- Backbone of a cargo robot's screen head: it ties display housing, computer and neck together.
- Datum: centre of the screen's glass; x across, y up the screen; depths behind the glass.
- Housing: room of 331 × 229 mm. Four bosses end at depth 13 mm, at (±120,±102), for 2.9 mm screws that come from behind.
- Display: its back is at depth 8 mm.
- Neck, behind: pad of 70 × 56 mm centred on (0,−62), M5 threads at (±25,−44) and (±25,−80).
- Computer, behind: 110 × 76 mm, centred on (0,42), 12 W, M3 screws at (±49,10) and (±49,74). Sockets along its upper and lower edges need leads from the display side.
- Microphone plugs sit along the housing's lower edge.
- Load: someone leans on (0,80) with 150 N, toward the back.
- No fan; 1,000 a year.

Someone leaning above the neck bends this part, and the computer's 12 W must spread without a fan. A flat aluminium plate does both. 6061-T6 is strong enough to be thin, and laser cutting gives any window without a tool.

The plate is 300 × 218 × 4 mm. Its weakest section lies at y −29, where three windows leave 110 mm of metal. There 150 N × 109 mm = 16.4 N m gives 56 MPa, far below yield.

Each opening has a job. One of 90 × 32 mm lies just below the computer and a notch just above it, so leads reach both rows of sockets. A shallow notch in the lower edge clears the microphone plugs. Two side windows of 50 × 110 mm only save weight.

The computer's M3 holes are tapped in the plate, so its heat plate is pulled flat against the metal. The neck's and the housing's screws pass through clearance holes.

CAD program (CadQuery, mm):

```python
"""Head carrier. x and y are the brief's; z = 0 is the plate's back, 17 mm behind the face of the glass, and z points toward the screen."""

import cadquery as cq

SIDES = (1, -1)  # the robot's left (+x), then its right
CLEAR = {2.2: 2.5, 2.9: 3.3, 3: 3.4, 4: 4.5, 5: 5.5, 6: 6.6}
NECK_V = -62
NECK_BOLTS = [(s * 25, NECK_V + t * 18) for t in SIDES for s in SIDES]
CARRIER = (300, 218, 4)
CARRIER_WINDOWS = [(50, 110, 14, 112, 15), (50, 110, 14, -112, 15), (90, 32, 6, 0, -13), (125, 56, 6, -22.5, 109), (226, 10, 3, 0, -109)]
HEAD_SCREWS = [(s * 120, t * 102) for t in SIDES for s in SIDES]
COMPUTER_Y = 42
COMPUTER_SCREWS = [(s * 49, t * 32) for t in SIDES for s in SIDES]


def oblong(w, h, r, x=0, y=0):
    """An upright block as thick as the carrier, with rounded corners."""
    return (
        cq.Workplane("XY")
        .center(x, y)
        .rect(w, h)
        .extrude(CARRIER[2])
        .edges("|Z")
        .fillet(r)
    )


carrier = oblong(*CARRIER[:2], 16)
for window in CARRIER_WINDOWS:
    carrier = carrier.cut(oblong(*window))

carrier = (
    carrier
    .faces(">Z").workplane(origin=(0, 0, 0))
    .pushPoints(HEAD_SCREWS).hole(CLEAR[2.9])
    .faces(">Z").workplane(origin=(0, 0, 0))
    .pushPoints(NECK_BOLTS).hole(CLEAR[5])
    .faces(">Z").workplane(origin=(0, COMPUTER_Y, 0))
    .pushPoints(COMPUTER_SCREWS).hole(3)
)

result = carrier
```
